A compressor's motor must hang on its rotor casing with both shafts in line, and the coupling between them must be enclosed.

Datum: male rotor's axis on the casing's joint face; x toward the motor, y toward the female rotor, z up.

Casing: six M8 threads on radius 74 at 45, 100, 155, 205, 260 and 305° from y; 8 mm dowels at y 22, z 70 and y −45, z −58. The female bearing, 47 outside, ends flush at y 63; its shaft stands out 4 mm. Oil arrives at y 82, z −39 for both bearings.

Shaft seal carrier: 51.9 spigot, flange seat at x 12, three M5 on radius 39 at 60, 180 and 300°.

Motor: face x 102, 200 spigot 4 long, M8 tie rods at y, z ±81. Mass 67 kg, partly on its own feet; 46 Nm peak.

Coupling: 65 diameter; its clamp screw at x 36.5 needs a key from below. 1,500 a year.

Alignment comes first. The motor's 200 mm register and the seal's 52 mm seat are turned in one chucking, and two 8 mm dowels place the bell on the casing. The joint is metal to metal with sealant, as a gasket could let the motor sag.

Grey iron, sand cast, gives a stiff drum with walls of about 10 to 12 mm, and 8.4 mm round the motor's register, cored inside and drafted for the mould. At the motor four lugs stand out of it and carry the tie rods' threads, 13 mm deep.

The end wall also serves the bearings. A pocket 40 mm wide and 4.5 mm deep clears the female shaft's end, while its rim holds the bearing's 47 mm outer ring. Two grooves, 6 mm wide and 3 mm deep, lead the oil across the joint face to both bearings.

A 10 mm hole underneath lets the key in. It also drips if the shaft seal leaks.

The model, in CadQuery:

```python
"""Bell housing.

The origin lies on the male rotor's axis, 168 mm beyond the casing's joint face, and x points away from the motor:
the joint face is at x = -168 and the motor's face at x = -270. y and z are the brief's.
"""

import math
import cadquery as cq

SPOT_FACE, LEAD_IN = 4, 0.7  # most metal over a spot face; chamfer of a seat
DRAFT = 1.5
CLEARANCE = {4: 4.5, 5: 5.5, 6: 6.6, 8: 9, 10: 11}
CENTRES = 63
MALE_BEARING, FEMALE_BEARING = (25, 52, 15), (20, 47, 14)  # NU205, NU204
CASING_LENGTH = 168
INLET_FLANGE_D = 200
BLEND = 4
BELL_DOWELS, BELL_DOWEL = [(22, 70), (-45, -58)], (8, 20)  # they line the bell, and so the motor, up with the male rotor
OIL_GALLERY = (82, -39)
OIL_GROOVE = (6, 3)  # width and depth
GALLERY_FEED, SEAL_FEED = (OIL_GALLERY, (70, -14)), ((47, 0), (22, 0))  # from the gallery to the female bearing, and on to the male one
BELL_END, BELL_WALL, BELL_D, LUG_RIM = -CASING_LENGTH, 12, (216, 211), 10  # diameters at the lugs and half way
BELL_SCREW_R, BELL_SCREW_ANGLES = 74, (45, 100, 155, 205, 260, 305)
SEAL_SCREW_R = 39
MOTOR_X = -270
MOTOR_LUG = 81
LUG_T = 13
MOTOR_SPIGOT = 200
COUPLING_X = -277
COUPLING_HUB = 35
COUPLING_GAP = 20


def polar(r, angle):
    return r * math.cos(math.radians(angle)), r * math.sin(math.radians(angle))


def turned(points):
    """Revolves a closed profile of (x, radius) points about the x axis."""
    return cq.Workplane("XY").polyline(points).close().revolve(360, (0, 0, 0), (1, 0, 0))


def slope(height, draft=DRAFT):
    return height * math.tan(math.radians(draft))


ROTOR_HUB_X = COUPLING_X + 2 * COUPLING_HUB + COUPLING_GAP
ROTOR_KEY_X = ROTOR_HUB_X - COUPLING_HUB / 2


def bell_screws():
    return [polar(BELL_SCREW_R, angle) for angle in BELL_SCREW_ANGLES]


BELL_FLOOR, BELL_FACE, BELL_REGISTER = BELL_END - BELL_WALL, 2 * BELL_SCREW_R + 16, 6


def bell_hollow():
    """The cored room round the coupling."""
    floor, r = BELL_FLOOR - 2, MOTOR_SPIGOT / 2 - 3
    hollow = turned([(MOTOR_X, 0), (MOTOR_X, r), (floor, r - slope(floor - MOTOR_X, 2 * DRAFT)), (floor, 0)])
    return hollow.faces(">X").edges().fillet(8)


def bell_body():
    """The outside of the bell housing as cast, parted on the motor's face."""
    lug = MOTOR_X + LUG_T
    (wide, waist), narrow, plate = (d / 2 for d in BELL_D), INLET_FLANGE_D / 2, 2 * (MOTOR_LUG + LUG_RIM)
    shoulder = lug + 2 * BLEND
    draft = slope(LUG_T)

    foot = cq.Sketch().rect(plate + 2 * draft, plate + 2 * draft).vertices().fillet(8 + draft)
    top = cq.Sketch().rect(plate, plate).vertices().fillet(8)
    lugs = (
        cq.Workplane("YZ", origin=(MOTOR_X, 0, 0))
        .placeSketch(foot, top.moved(cq.Location(cq.Vector(0, 0, LUG_T))))
        .loft(ruled=True)
        .faces(">X")
        .edges()
        .fillet(2)
    )
    drum = (
        cq.Workplane("XY")
        .moveTo(MOTOR_X, 0)
        .lineTo(MOTOR_X, wide + slope(shoulder - MOTOR_X))
        .lineTo(shoulder, wide)
        .threePointArc(((shoulder + BELL_END) / 2, waist), (BELL_END, narrow))
        .lineTo(BELL_END, 0)
        .close()
        .revolve(360, (0, 0, 0), (1, 0, 0))
    )

    def on_seam(edge):
        """Whether an edge lies where a lug meets the drum."""
        mid = edge.positionAt(0.5)
        return (
            MOTOR_X + 1 < mid.x < shoulder - 1
            and math.hypot(mid.y, mid.z) < wide + 2
            and max(abs(mid.y), abs(mid.z)) < wide - 5
        )

    return lugs.union(drum).edges().filter(on_seam).fillet(2.2)


motor_bore = turned([
    (MOTOR_X, 0),
    (MOTOR_X, MOTOR_SPIGOT / 2 + LEAD_IN),
    (MOTOR_X + LEAD_IN, MOTOR_SPIGOT / 2),
    (MOTOR_X + BELL_REGISTER, MOTOR_SPIGOT / 2),
    (MOTOR_X + BELL_REGISTER, 0),
])
bearing_bore = turned([
    (BELL_FLOOR - SPOT_FACE, 0),
    (BELL_FLOOR - SPOT_FACE, BELL_FACE / 2),
    (BELL_FLOOR, BELL_FACE / 2),
    (BELL_FLOOR, MALE_BEARING[1] / 2 + LEAD_IN),
    (BELL_FLOOR + LEAD_IN, MALE_BEARING[1] / 2),
    (BELL_END, MALE_BEARING[1] / 2),
    (BELL_END, 0),
])
# shows a leaking seal, and lets a key reach the hub's screw
weep_hole = cq.Workplane("XY", origin=(ROTOR_KEY_X, 0, -106)).circle(10 / 2).extrude(14)

lug_face = cq.Workplane("YZ", origin=(MOTOR_X + LUG_T, 0, 0))
end_face = cq.Workplane("YZ", origin=(BELL_END, 0, 0))

bell = bell_body().cut(bell_hollow()).cut(motor_bore).cut(bearing_bore).cut(weep_hole)
bell = bell.copyWorkplane(lug_face).rarray(2 * MOTOR_LUG, 2 * MOTOR_LUG, 2, 2).hole(8, LUG_T)
bell = bell.copyWorkplane(end_face).pushPoints(bell_screws()).hole(CLEARANCE[8], BELL_WALL)
bell = bell.copyWorkplane(end_face).polarArray(SEAL_SCREW_R, 60, 360, 3).hole(5, BELL_WALL)
bell = bell.copyWorkplane(end_face).pushPoints(BELL_DOWELS).hole(BELL_DOWEL[0], BELL_WALL)
# oil pocket before the female rotor's bearing
bell = bell.copyWorkplane(end_face).pushPoints([(CENTRES, 0)]).hole(FEMALE_BEARING[1] - 7, 4.5)

for (y0, z0), (y1, z1) in (GALLERY_FEED, SEAL_FEED):
    length = math.hypot(y1 - y0, z1 - z0) + OIL_GROOVE[0]
    angle = math.degrees(math.atan2(z1 - z0, y1 - y0))
    bell = (
        bell.copyWorkplane(end_face)
        .pushPoints([((y0 + y1) / 2, (z0 + z1) / 2)])
        .slot2D(length, OIL_GROOVE[0], angle)
        .cutBlind(-OIL_GROOVE[1])
    )

result = bell
```
